In an MRI needle robot, the tail of a swinging link must run straight along a rail. This block joins the link's pivot to the rail's glider. Four a year.

Measure x rearward from the upright pivot axis, and height from the glider's top.
- Glider: 20 mm long, 9.6 mm wide on top, centred at x = 19, with M3 inserts at x = 12 and 26 that take 3.4 mm of screw. The rail is 17 mm wide, with its top at -0.5.
- Pivot: a flanged bush, 7 mm outside, its 11 mm flange resting at height 20. The screw hangs from the link above and grips 12 mm of block. Below that come a 12 mm washer, 3 mm thick, and a 1.8 mm head.
- The link's underside is at 21; its round end reaches 5.5 mm behind the pivot.

The pivot pushes sideways with up to 20 N. Stock nylon screws are 20 mm long.

Seen from the side, the block is a foot with a raised nose. I laser-cut that profile from 12 mm acrylic and drill the holes from above, which avoids milling a solid block.

The nose is 12 mm thick, from height 8 to 20, as the pivot screw needs. The washer and head hang 4.9 mm below it and stay clear of the rail. The foot starts at x = 7, 1 mm behind the washer's edge. At the front the nose ends 6.5 mm from the axis and so backs the whole bush flange.

The foot runs to x = 31 over the full glider. It rises to 21.2, behind the link's reach. The screw heads are sunk 4.6 mm, so a 20 mm screw enters the inserts by 3.4 mm.

A side push of 20 N acts 12 mm ahead of the front screw, and the two screws stand 14 mm apart. The front one must hold 20 x 26 / 14 = 37 N, the rear one 17 N the other way. At a friction of 0.2 the front one needs 185 N of clamping, or 37 MPa in an M3 screw's 5 mm², which nylon loses by creep. The block could then slip in its 3.4 mm holes and shift the pivot by up to 0.5 mm. So the stock nylon screws won't do: fit brass ones, M3 x 20, at 0.15 N m. They clamp with about 250 N each, which holds 50 N.

The push also tips the block over the glider's edge: 20 x 21 / 4.8 = 88 N, well within the 500 N of both brass screws.

The part in build123d (millimetres):

```python
"""Tail block. Seen from the side: its nose carries the long link's tail, its foot stands on a glider."""

import math
from typing import NamedTuple
from build123d import *

NEAR = (0, -1, 0)
SIDES = (-1, 1)


def sin(degrees):
    return math.sin(math.radians(degrees))


SHEET_THICK = 12
PITCH = {2.5: 0.45, 3: 0.5, 4: 0.7, 5: 0.8, 10: 1, 18: 0.75}  # M10 and M18 are fine threads
CLEARANCE = {2.5: 2.9, 3: 3.4, 4: 4.5}
CBORE = 6  # clears the head of an M3 screw
LEAD_IN = 0.3
GLIDER_H = 6
GLIDER_PITCH = 14
GLIDER_ENTRY = 3.4  # of a screw into its brass insert
LINK = 76
FOOT_Z = 29.4
LIFT_ANGLE = 34
RISE = LINK * sin(LIFT_ANGLE)
TOP_Z = FOOT_Z + 2 * RISE
DECK_DROP = 7.7  # the deck's height cancels out in TAIL_H
DECK_Z = TOP_Z + DECK_DROP
DECK_TOP = DECK_Z + SHEET_THICK
HOUSING_H = 13
BUSH_OD = 7
BUSH_T = 1
CRANK_Z = DECK_TOP + HOUSING_H + BUSH_T
TAIL_NOSE, TAIL_STEP, TAIL_GLIDER_X, TAIL_END, TAIL_CROWN = 6.5, 7, 19, 31, 1.2
TAIL_H = CRANK_Z + SHEET_THICK - DECK_TOP - GLIDER_H
TAIL_RECESS = TAIL_H + TAIL_CROWN + GLIDER_ENTRY - 20


class Drilling(NamedTuple):
    """A hole from its mouth along a direction. kind: plain, tapped, reamed or seat (milled, with a flat floor); sink: diameter of the 90 degree mouth; recess: depth of a counterbore."""
    at: tuple
    along: tuple
    d: float
    depth: float
    kind: str = "plain"
    blind: bool = False
    sink: float = 0
    recess: float = 0

    @property
    def drill_d(self):
        return {"plain": self.d, "tapped": round(self.d - PITCH.get(self.d, 0), 2), "reamed": round(self.d - 0.2, 1), "seat": round(self.d - 0.4, 2)}[self.kind]

    @property
    def drill_depth(self):
        return self.depth + (1.6 * PITCH[self.d] if self.blind and self.kind == "tapped" else 0)


def clear(at, along, m, depth, recess=0):
    return Drilling(at, along, CLEARANCE[m], depth, recess=recess)


def reamed(at, along, d, depth, blind=False):
    return Drilling(at, along, d, depth, "reamed", blind, d + 2 * LEAD_IN)


def half_section(outline):
    """The face in XZ inside a list of (diameter, z)."""
    with BuildSketch(Plane.XZ) as section:
        with BuildLine():
            Polyline(*[(d / 2, z) for d, z in outline], close=True)
        make_face()
    return section.sketch


def cut_holes(holes):
    """Drills, countersinks, reams and taps the part that is being built."""
    for hole in holes:
        outline = [(0, 0), (hole.sink, 0), (hole.d, (hole.sink - hole.d) / 2)] if hole.sink else [(0, 0), (hole.d, 0)]
        if hole.recess:
            outline[1:] = [(CBORE, 0), (CBORE, hole.recess), (hole.d, hole.recess)]
        outline.append((hole.d, hole.depth))
        if hole.drill_depth > hole.depth:
            outline += [(hole.drill_d, hole.depth), (hole.drill_d, hole.drill_depth)]
        outline.append((0, hole.drill_depth + hole.blind * 0.3 * hole.drill_d))
        mouth = Plane(hole.at, z_dir=hole.along)
        revolve(mouth.location * half_section(outline), Axis(hole.at, hole.along), mode=Mode.SUBTRACT)


TAIL_BLOCK_HOLES = [reamed((0, TAIL_H, SHEET_THICK / 2), NEAR, BUSH_OD, SHEET_THICK),
                    *[clear((TAIL_GLIDER_X + side * GLIDER_PITCH / 2, TAIL_H + TAIL_CROWN, SHEET_THICK / 2), NEAR, 3, TAIL_H + TAIL_CROWN, TAIL_RECESS) for side in SIDES]]

with BuildPart() as block:
    with BuildSketch():
        with Locations((TAIL_STEP, 0)):
            Rectangle(TAIL_END - TAIL_STEP, TAIL_H + TAIL_CROWN, align=Align.MIN)
        with Locations((TAIL_STEP, TAIL_H)):
            Rectangle(TAIL_NOSE + TAIL_STEP, SHEET_THICK, align=Align.MAX)
    extrude(amount=SHEET_THICK)
    cut_holes(TAIL_BLOCK_HOLES)

result = block.part
```
